Design the holder for one slotted photo switch, which tells a linear stage that its carriage has run too far.

Datum: x outward from the base's side face, y along the travel from the switch's centre, z up from the machine bed.
- Base: a T-slot in the side face at z = 7.5 takes M3 nuts anywhere along y. The switch point must be adjustable along it.
- Switch: footprint 13 × 26 mm, 15.5 mm tall, slot opening upward. Two M3 screws from above at y = ±9.5. Its lead leaves downward at the centre through a 3.8 mm boot.
- The carriage's flag passes at x = 9.5 with its lower edge at z = 28. It should enter the switch's 9 mm deep slot by about half.
- The flag's arm passes overhead at z = 44.7.
- No spanner fits under the switch once it is on the bed.
- Hands and cables brush past on the outside.
- 400 a year.

The flag fixes the switch's height. A seat at z = 17 puts the switch's top at 32.5, so the flag enters 4.5 mm and stays 4.5 mm off the slot's floor.

One strip of 1.52 mm stainless, 36 mm long, does the job with two bends. It lies flat on the base's side from z = 1.5, turns outward as a shelf at z = 17, then turns up again at x = 18. That last leg reaches z = 29.5, stiffens the shelf and shields most of the switch from knocks.

Two 3.4 mm holes at y = ±10.5, z = 7.5 take screws into the slot nuts. Loosened, the bracket slides to any switch point. The shelf has three 4.2 mm holes in line at x = 9.5. The outer two take clinched M3 nuts, so no spanner is needed below, and the middle one passes the lead's boot. Laser cutting and a press brake need no special tool, and all bends share one inside radius.

The model, in CadQuery:

```python
"""Short bracket."""

import cadquery as cq

CLEAR = {3: 3.4, 4: 4.5, 5: 5.5, 6: 6.6, 8: 9}
SHEET = 1.52  # thickness of the stainless strip
GROOVE_Z = 7.5
SWITCH_PITCH = 36
SHELF_Z, SWITCH_X, BRACKET_END = 17, 9.5, 7.5
BRACKET_SECTION = [
    (0, 1.5),
    (0, SHELF_Z),
    (18 - SHEET / 2, SHELF_Z),
    (18 - SHEET / 2, 29.5),
    (18 + SHEET / 2, 29.5),
    (18 + SHEET / 2, SHELF_Z - SHEET),
    (SHEET, SHELF_Z - SHEET),
    (SHEET, 1.5),
]
SWITCH_HOLE_Y = 9.5
CLINCH_HOLE = 4.2


def corners(*places):
    """The edges along Y nearest to two corners of the section."""
    first, second = [cq.selectors.NearestToPointSelector((x, 0, z)) for x, z in places]
    return first + second


count = 1

length = count * SWITCH_PITCH

# A sheet bent square, with an inside radius of one thickness
bracket = (
    cq.Workplane("XZ")
    .polyline(BRACKET_SECTION)
    .close()
    .extrude(length / 2, both=True)
    .edges("|Y")
    .edges(corners(BRACKET_SECTION[2], BRACKET_SECTION[6]))
    .fillet(SHEET)
    .edges("|Y")
    .edges(corners(BRACKET_SECTION[1], BRACKET_SECTION[5]))
    .fillet(2 * SHEET)
)
bracket = bracket.edges("|X").edges("<Z").fillet(1)
bracket = bracket.edges("|X").edges(">Z").fillet(1)

screw_holes = (
    cq.Workplane("YZ")
    .pushPoints([(s * (length / 2 - BRACKET_END), GROOVE_Z) for s in (-1, 1)])
    .circle(CLEAR[3] / 2)
    .extrude(SHEET)
)

# two clinch nuts, and the lead between them
switch_holes = (
    cq.Workplane("XY", origin=(SWITCH_X, 0, SHELF_Z))
    .pushPoints(
        [
            (0, (i - (count - 1) / 2) * SWITCH_PITCH + s * SWITCH_HOLE_Y)
            for i in range(count)
            for s in (-1, 0, 1)
        ]
    )
    .circle(CLINCH_HOLE / 2)
    .extrude(-SHEET)
)

result = bracket.cut(screw_holes).cut(switch_holes)
```
